Lid of the small gearbox that turns a robot cleaner's side brush. It also holds the motor.

- Datum: output shaft's axis; x to the motor; the case's rim is at z 10.4.
- Case: outline wrapped round radii of 16.5 at x 0, 17.2 at x 16.8 and 13.2 at x 33.8. Screw bosses at (8, ±19); 2.4 mm locating pegs at (13.5, 18.9) and (2.5, -18.4).
- Chassis: three bosses for 2.5 mm screws under (-20, 0) and (31, ±17.8).
- Motor: stands on top at x 33.8, 24.4 across, 34 g; boss 6.4 × 1.5; M3 holes at y ±8.5. Its pinion, 6.35 across, is already fitted.
- A gear turns on a 2 mm pin at x 16.8, which ends at z 12.0; the gear's hub ends at z 9.9.
- The output shaft ends in a 2.4 mm journal.
- Brush torque 0.12 N·m at stall.
- 120,000 a year.

The forces are light, so the lid is a flat 1.6 mm plate in PC-ABS, moulded for the accuracy of its hole pattern. It carries motor, pin and output journal, and so fixes all three shaft centres at this end.

The motor's boss is 1.5 mm high and stays inside the plate. Its 6.6 mm hole centres the boss and also lets the fitted pinion through. The M3 screws go in from the gear side, before the lid closes.

At x 16.8 a 4 mm pad stands out on both faces. Its blind hole takes the end of the pin and shuts it in under 0.6 mm of plastic, and its lower face at z 10.1 leaves the gear 0.2 mm of play. The output journal runs in a plain 2.6 mm hole. Ears reach out to the bosses, and the two peg holes sit unevenly, so the lid goes on one way only.

The part in build123d (millimetres):

```python
"""Brush gear lid."""

import math
from build123d import *

THIN = 1.6
PLAY = 0.2
GRIP = 0.04
LEAD_IN = 0.3
SMALL, MEDIUM, LARGE = 2.2, 2.5, 2.9  # thread-forming screws
CLEAR = {SMALL: 2.6, MEDIUM: 2.9, LARGE: 3.4}
PINION_M = 0.5
PINION_Z = 10
BRUSH_STAGES = [(PINION_M, PINION_Z, 58), (0.6, 9, 47)]
PIN_D = 2.0
THRUST_D = 4.0
DOWEL_D = 2.4  # moulded pegs that set each lid on its case
SMALL_FACE = (3.0, 17.0, 6.4, 1.5, 2.0)


def polar(r, angle, about=(0, 0)):
    return (about[0] + r * math.cos(math.radians(angle)), about[1] + r * math.sin(math.radians(angle)))


def tan(angle):
    return math.tan(math.radians(angle))


def train(stages, angles, start=(0, 0)):
    """The centres of a gear train's shafts, each stage running off at its angle."""
    centres = [start]
    for (module, driving, driven), angle in zip(stages, angles):
        centres.append(polar(module * (driving + driven) / 2, angle, centres[-1]))
    return centres


DRIVE_DEPTH = 10.4
BRUSH_SHAFTS = train(BRUSH_STAGES[::-1], [0, 0])[::-1]
DRIVE_ROUNDS = [(*BRUSH_SHAFTS[2], 16.5), (*BRUSH_SHAFTS[1], 17.2), (*BRUSH_SHAFTS[0], 13.2)]
DRIVE_LUGS, DRIVE_SCREWS, DRIVE_DOWELS = [(-20, 0), (31, 17.8), (31, -17.8)], [(8, 19), (8, -19)], [(13.5, 18.9), (2.5, -18.4)]


def wrap(*rounds):
    """The outline of a band laid round circles (x, y, r), which are listed anticlockwise."""
    ways = [math.degrees(math.atan2(b[1] - a[1], b[0] - a[0]) - math.acos((a[2] - b[2]) / math.dist(a[:2], b[:2]))) for a, b in zip(rounds, (*rounds[1:], rounds[0]))]
    edges = []
    for k, a in enumerate(rounds):
        b, come = rounds[(k + 1) % len(rounds)], ways[k - 1]
        edges.append(Edge.make_three_point_arc(*(polar(a[2], come + (ways[k] - come) % 360 * f, a) for f in (0, 0.5, 1))))
        edges.append(Edge.make_line(polar(a[2], ways[k], a), polar(b[2], ways[k], b)))
    return Face(Wire(edges))


def faces_of(shapes):
    return [f for s in (shapes if isinstance(shapes, list) else [shapes]) for f in s.faces()]


def prism(shapes, z0, z1, draft=0, on=Plane.XY):
    """Solids that have the outlines at z0 and narrow by the draft toward z1."""
    solids = []
    for face in faces_of(shapes):
        face = face if face.normal_at().Z > 0 else -face
        solid = Solid.extrude_taper(face, (0, 0, abs(z1 - z0)), draft) if draft else Solid.extrude(face, (0, 0, abs(z1 - z0)))
        solids.append(on * (Pos(0, 0, z0) * (solid if z1 > z0 else solid.mirror(Plane.XY))))
    return solids


def rods(d, centres, z0, z1, draft=0, on=Plane.XY):
    """Round solids of diameter d at z0; a negative draft widens them toward z1."""
    tall, end = abs(z1 - z0), d / 2 - abs(z1 - z0) * tan(draft)
    places = [Plane((c[0], c[1], z0), x_dir=(0.6, 0.8, 0), z_dir=(0, 0, z1 - z0)) for c in centres]
    return [on * (Solid.make_cone(d / 2, end, tall, p) if draft else Solid.make_cylinder(d / 2, tall, p)) for p in places]


def mouths(d, centres, z, way):
    """Lead-in chamfers for holes of diameter d that open at z and run that way, 1 or -1."""
    return rods(d + 2 * LEAD_IN, centres, z, z + way * (LEAD_IN + 0.1), 45)


def dowel_holes(centres, z):
    return rods(DOWEL_D + 2 * GRIP, centres, z, z + 5) + mouths(DOWEL_D + 2 * GRIP, centres, z, 1)


def pad(shapes, z0, z1, draft=0, on=Plane.XY):
    add(prism(shapes, z0, z1, draft, on))


def posts(d, centres, z0, z1, draft=0, on=Plane.XY):
    add(rods(d, centres, z0, z1, draft, on))


def cut(solids):
    add(solids, mode=Mode.SUBTRACT)


ORIGIN = [(0, 0)]


def motor_holes(at, face=SMALL_FACE, angle=90):
    return [polar(s * face[1] / 2, angle, at) for s in (1, -1)]


def motor_seat(at, z0, z1, face=SMALL_FACE, angle=90):
    """The holes for a motor's boss and its two screws."""
    return rods(face[2] + PLAY, [at], z0, z1) + rods(face[0] + 0.4, motor_holes(at, face, angle), z0, z1)


def drive_plan(grow=0):
    output, middle, motor = [(x, y, r + grow) for x, y, r in DRIVE_ROUNDS]
    return [wrap(output, middle), wrap(middle, motor)]


def drive_ears():
    return [wrap((*lug, 3.2), (lug[0] * 0.8, lug[1] * 0.6, 5)) for lug in DRIVE_LUGS] + [wrap((*screw, 2.7), (*dowel, 2.4)) for screw, dowel in zip(DRIVE_SCREWS, DRIVE_DOWELS)]


motor = BRUSH_SHAFTS[0]
with BuildPart() as part:
    pad(drive_plan() + drive_ears(), DRIVE_DEPTH, DRIVE_DEPTH + THIN)
    posts(THRUST_D, BRUSH_SHAFTS[1:2], DRIVE_DEPTH + THIN + 0.7, DRIVE_DEPTH - 0.3)
    cut(motor_seat(motor, 9, 14) + rods(CLEAR[MEDIUM], DRIVE_LUGS, 9, 14) + rods(PIN_D + 0.15, BRUSH_SHAFTS[1:2], 9, DRIVE_DEPTH + THIN + 0.1) + rods(2.6, ORIGIN, 9, 14))
    cut(mouths(PIN_D + 0.15, BRUSH_SHAFTS[1:2], DRIVE_DEPTH - 0.3, 1) + mouths(2.6, ORIGIN, DRIVE_DEPTH, 1) + dowel_holes(DRIVE_DOWELS, DRIVE_DEPTH) + rods(CLEAR[SMALL], DRIVE_SCREWS, 9, 14))

result = part.part
```
